This part closes the top of a small vacuum fan's scroll and lets the air in from a filter above. Positions are in mm from the fan's axis, heights from the floor. The scroll's open rim is at z 38.2, with 1.5 mm walls round a spiral that grows from 32 to 37 radius into a duct 24 wide. The duct runs to the rear, −x, turned 37° toward −y, and ends at x −49. Screws of 2.6 mm stand at (23, 33), (23, −30), (−21, −30) and (−25, 35.5). The impeller turns at 10,500 rpm; its shroud's top is at z 37.4, and a ring on it, 20.05 to 21.15 in radius, rises to z 39.6. Its 4.6 mm hub reaches z 46.2. A foam ring of 46 mm bore and 5 height must fit round the inlet, and the dust bin over the inlet starts at z 47.3. The bin's sleeve, 54.4 mm across, comes down round the foam to z 40.3. With the filter out, fingers must not reach the blades. 200,000 a year.

Air that leaks from the scroll back to the inlet is lost suction, so the inlet is built round the impeller's ring. A neck dips inside it to z 37.0 and a dome stands outside it, each about 0.4 mm away. The ring runs in the groove between them, and leaking air has to turn twice through narrow gaps.

The dome is 46 mm across, which also seats the foam ring, and its top at z 45.6 stays under the bin. The plate's top, at z 39.7, clears the bin's sleeve by 0.6 mm. Seven curved spokes and a ring guard the inlet; no opening is wider than 7 mm. A 5.8 mm hole in the middle clears the turning hub by 0.6 mm.

The plate follows the scroll's outside. A lip 1 mm deep fits inside its wall with 0.15 mm of play and centres the cover, which the narrow gaps depend on. It is moulded in ABS with 1.5 mm walls and gated on a screw ear, away from the inlet.

The model, in CadQuery:

```python
"""Fan cover."""

import math
import cadquery as cq

WALL = 1.5  # of the ABS mouldings
THIN = 1.2  # of the guard's spokes and ring
FINE = 0.6  # degrees; the draft of the dome and the neck
BIG_CLEAR = 2.9
CHIMNEY_REAR = -104  # the duct's end; this and FAN_X, the fan's axis, are measured from the robot's centre
FAN_X = -55
FAN_SPLIT_Z = 38.2
FAN_TOP_Z = 45.6
SCROLL_TURN, SCROLL_R, SCROLL_GROWTH, DUCT_W, INLET_D, DOME_D = 37, 32, 5, 24, 37, 46
FAN_SCREWS = [(23, 33), (23, -30), (-21, -30), (-25, 35.5)]
IMPELLER_TOP_Z = 37.4
WEAR_RING_R = 20
WEAR_GAP = 0.4


def tan(degrees):
    return math.tan(math.radians(degrees))


def polar(r, degrees):
    return r * math.cos(math.radians(degrees)), r * math.sin(math.radians(degrees))


def level(z):
    return cq.Workplane("XY", origin=(0, 0, z))


def post(d, tip, root, taper=FINE):
    """A round boss or core on the fan's axis, d across at its tip and growing toward its root."""
    r = d / 2 + abs(root - tip) * tan(taper)
    return (
        cq.Workplane("XZ")
        .polyline([(0, root), (r, root), (d / 2, tip), (0, tip)])
        .close()
        .revolve(360, (0, 0, 0), (0, 1, 0))
    )


def scroll_plan(grow):
    """A two-centre spiral and the duct that leaves it toward the rear."""
    first, second = SCROLL_R + grow, SCROLL_R + SCROLL_GROWTH + grow
    near, far, inner = 2, 2 - SCROLL_GROWTH, SCROLL_R + SCROLL_GROWTH - DUCT_W - grow
    cos, sin = polar(1, SCROLL_TURN)

    def end(y):
        return (CHIMNEY_REAR - FAN_X - grow + y * sin) / cos, y

    tongue, corner = (near - math.sqrt(first**2 - inner**2), inner), polar(second, 45)
    return (
        level(FAN_SPLIT_Z)
        .transformed(rotate=(0, 0, SCROLL_TURN))
        .moveTo(*tongue)
        .threePointArc((near, -first), (near + first, 0))
        .threePointArc((far + corner[0], corner[1]), (far, second))
        .lineTo(*end(second))
        .lineTo(*end(inner))
        .close()
    )


def fan_ear(at):
    x, y = at
    return (
        level(FAN_SPLIT_Z)
        .center(0.85 * x, 0.85 * y)
        .slot2D(0.3 * math.hypot(x, y) + 7, 7, math.degrees(math.atan2(y, x)))
        .extrude(WALL)
    )


def fan_dome(inset):
    return post(DOME_D - 2 * inset, FAN_TOP_Z - inset, FAN_SPLIT_Z)


def curved_strip(inner, middle, outer, width, z):
    """A spoke through three points given as (radius, angle)."""
    points = [cq.Vector(*polar(*p)) for p in (inner, middle, outer)]
    arc = cq.Edge.makeThreePointArc(*points)
    centre, half = arc.arcCenter(), width / 2 / arc.radius()
    a = [p + (p - centre) * half for p in points]
    b = [p - (p - centre) * half for p in points]
    return (
        level(z)
        .moveTo(a[0].x, a[0].y)
        .threePointArc(a[1], a[2])
        .tangentArcPoint(b[2], relative=False)
        .threePointArc(b[1], b[0])
        .tangentArcPoint(a[0], relative=False)
        .close()
    )


def make_fan_cover():
    top, under = FAN_TOP_Z, FAN_TOP_Z - WALL
    cover = scroll_plan(WALL).extrude(WALL)
    for at in FAN_SCREWS:
        cover = cover.union(fan_ear(at))
    lip = scroll_plan(-0.15).extrude(-1).cut(scroll_plan(-1.15).extrude(-1))  # locating lip
    cover = cover.union(lip)
    cover = cover.union(fan_dome(0)).cut(fan_dome(WALL))

    # the neck dips into the impeller's ring
    cover = cover.union(post(2 * (WEAR_RING_R - WEAR_GAP) - 0.05, IMPELLER_TOP_Z - 0.4, under))
    cover = cover.cut(post(INLET_D - 0.3, top, IMPELLER_TOP_Z - 0.4))

    # finger guard
    spoke = curved_strip((3, 0), (11.5, 38), (INLET_D / 2 + 0.3, 52), THIN, under).extrude(WALL)
    for k in range(7):
        cover = cover.union(spoke.rotate((0, 0, 0), (0, 0, 1), 360 * k / 7))
    cover = cover.union(level(under).circle(8.4 / 2).extrude(WALL))
    cover = cover.union(level(under).circle(12).circle(12 - THIN).extrude(WALL))
    cover = cover.cut(level(under).circle(5.8 / 2).extrude(WALL))

    return cover.cut(level(FAN_SPLIT_Z).pushPoints(FAN_SCREWS).circle(BIG_CLEAR / 2).extrude(WALL))


result = make_fan_cover()
```
